A hinged gate on a film carriage needs an end stop in both directions, shut and 90 degrees open. Both stops stand on the carriage's steel floor plate and meet the gate's lower plate, which moves between 4.8 and 9.6 mm above that floor.

Take the hinge's axis as zero, x to the rear and y to the right. Shut, a 20 mm wide finger of the gate ends at x = -90, centred on y = -288; a roller turns above it, 11.6 mm over the floor. Open, the gate's heel has a straight side at y = -12, from x = -39 to 0. Someone may lean on the open gate with 50 N at 329 mm from the hinge. Use one part for both places if you can: 600 a year.

One small block does both jobs: 20 x 12 mm and 9.5 mm high, laser cut from S235 plate and welded to the floor. The plate's thickness is the stop's height. It covers nearly the whole edge of the gate's plate and stays 2 mm under the roller.

For the shut gate, the 12 mm end faces the finger. For the open gate, the 20 mm side lies along the heel, from x = -39 to -19, as far from the hinge as the heel reaches. Leaning on the gate then loads the stop with about 50 x 329 / 39 = 420 N. That bends the block by 3 N m at its foot, or 6 MPa, so the weld has plenty in reserve. It needs no holes or adjustment.

CAD program (CadQuery, mm):

```python
"""Gate stop."""

import cadquery as cq

T10 = 9.53

GATE_STOP = (20, 12)


def make_flat(length, width, t):
    """A plain plate, centred across and starting at x = 0."""
    return cq.Workplane("XY").box(length, width, t, centered=(False, True, False))


result = make_flat(*GATE_STOP, T10)
```
